Two small screw lifts in each kiosk, one for the cup and one for the hatch's shutter, need a backbone: 400 a year.

The datum is the top middle of the face that carries the guide rail; forward is toward the load.

- It hangs from a sheet by two M5 bolts at x ±20, 36 forward.
- A NEMA 17 motor hangs below, its mounting face 403 down and its axis 33 forward: spigot 22, four M3 on a 31 square. Its 8 mm lead screw ends 1 below the datum.
- A 12 mm guide rail is held by M3 screws from the front, 51, 151, 251 and 376 down.
- An M5 x 0.5 sensor screws in at x 10.5, either 29 or 373 down.

If the lift jams, it pushes 75 N at 175 forward of the face. The air is damp. Keep within 70 wide, so that it fits behind the pickup bay.

I fold one strip of 3 mm S235 into a C, 60 mm wide and 403 high, with a 60 mm flange at each end. The top flange hangs the lift and the bottom one carries the motor, so one laser-cut piece sets rail, screw and motor to each other.

The top flange has to hold a jam's tilt at the hanging bolts: 75 N x (175 − 36) mm = 10,400 N mm. Between the holes 42 mm of width is left there, which gives about 165 MPa.

The upright sees 75 N x 175 mm = 13,100 N mm above the carriage. At the upper sensor's hole 55 mm of width is left, or 82 mm³, which gives about 160 MPa. S235 yields at 235.

At 3 mm the sheet also takes six turns of M3 for the rail, and the sensors' fine thread. The lead screw's end stands in an 8.4 mm hole in the top flange. Zinc plating deals with the damp.

The part in build123d (millimetres):

```python
"""Lift column, 403 high. The origin is the top middle of the rail's face; z points up, and -y forward to the load. The branch for a height of 678 draws the longer column of the kiosk's lid lift, and is not used here."""

from build123d import *

PILOT_CLEAR = 5.5
LIFT_T, LIFT_W, LIFT_H, LID_LIFT_H, LIFT_REACH = 3, 60, 403, 678, 60
LEAD_Y = -33
LIFT_TOP, LIFT_FOOT = -29, 30  # the carriage's ends of travel, from the column's top and from its foot
BRACKET_W = 44
BRACKET_REACH = 95
LIFT_HANGERS = [(x, -36) for x in (-20, 20)]
RAIL_SCREW_ENDS = (51, 27)
RAIL_SCREW_PITCH = 100
MOTOR_SCREWS = [(x, LEAD_Y + y) for x in (-15.5, 15.5) for y in (-15.5, 15.5)]
HOME_SENSOR_X = 10.5
PLATFORM_Y = -175
LID_TUBE_D = 99
LID_TUBE_T = 1.5
STEADY_W, STEADY_NECK, STEADY_PLAY = 72, 34, 1  # for the longer column alone
DOWN = (Align.CENTER, Align.CENTER, Align.MAX)
FACE_FRONT = Rot(90, 0, 0)


def folded(plane, points, thickness, radius):
    """Section of a folded sheet whose metal lies left of the line through points; radius is the inside one."""
    line = [Vector(p) for p in points]
    lefts = [Vector(0, 0, 1).cross(b - a).normalized() for a, b in zip(line, line[1:])]
    other = [p + (a + b) * (thickness / (1 + a.dot(b))) for p, a, b in zip(line, lefts[:1] + lefts, lefts + lefts[-1:])]
    with BuildSketch(plane) as sketch:
        Polygon(*line, *other[::-1], align=None)
        for k in range(1, len(line) - 1):
            inner, outer = (other[k], line[k]) if lefts[k - 1].cross(lefts[k]).Z > 0 else (line[k], other[k])
            fillet(sketch.vertices().sort_by_distance(inner)[0], radius)
            fillet(sketch.vertices().sort_by_distance(outer)[0], radius + thickness)
    return sketch.sketch


def holes(d, depth, places):
    """Each place has its z pointing out of the hole."""
    with Locations(*places):
        Cylinder(d / 2, depth, align=DOWN, mode=Mode.SUBTRACT)


def on_level(points, z, about=(0, 0)):
    return [Pos(about[0] + x, about[1] + y, z) for x, y in points]


def on_wall(points, y, facing, about=(0, 0)):
    return [Pos(about[0] + x, y, about[1] + z) * facing for x, z in points]


def home_sensors(y, height):
    """At the top and at the bottom of the travel."""
    return on_wall([(HOME_SENSOR_X, z) for z in (LIFT_TOP, LIFT_FOOT - height)], y, FACE_FRONT)


def rail_fixings(y, height):
    first, last = RAIL_SCREW_ENDS
    return on_wall([(0, -z) for z in (*range(first, height - RAIL_SCREW_PITCH, RAIL_SCREW_PITCH), height - last)], y, FACE_FRONT)


height = LIFT_H

t, half = LIFT_T, LIFT_W / 2
with BuildPart() as column:
    extrude(folded(Plane.YZ, [(-LIFT_REACH, -height), (t, -height), (t, 0), (-LIFT_REACH, 0)], t, t), half, both=True)
    if height == LID_LIFT_H:
        with BuildSketch(Plane.XY.offset(-height)):
            side = [(half, -LIFT_REACH), (STEADY_W / 2, 20 - BRACKET_REACH), (STEADY_W / 2, -20 - BRACKET_REACH), (STEADY_NECK / 2, -28 - BRACKET_REACH), (STEADY_NECK / 2, PLATFORM_Y)]
            Polygon(*side[::-1], *[(-x, y) for x, y in side], align=None)
            with Locations((0, PLATFORM_Y)):
                Circle((LID_TUBE_D - STEADY_PLAY) / 2 - LID_TUBE_T)
            with Locations((0, -BRACKET_REACH - 2)):
                RectangleRounded(BRACKET_W + 8, 20, 3, mode=Mode.SUBTRACT)
        extrude(amount=t)
    holes(PILOT_CLEAR, t, on_level(LIFT_HANGERS, 0))
    holes(3, t, rail_fixings(0, height))
    holes(5, t, home_sensors(0, height))
    holes(3.4, t, on_level(MOTOR_SCREWS, t - height))
    holes(22.5, t, [Pos(0, LEAD_Y, t - height)])
    holes(8.4, t, [Pos(0, LEAD_Y, 0)])

result = column.part
```
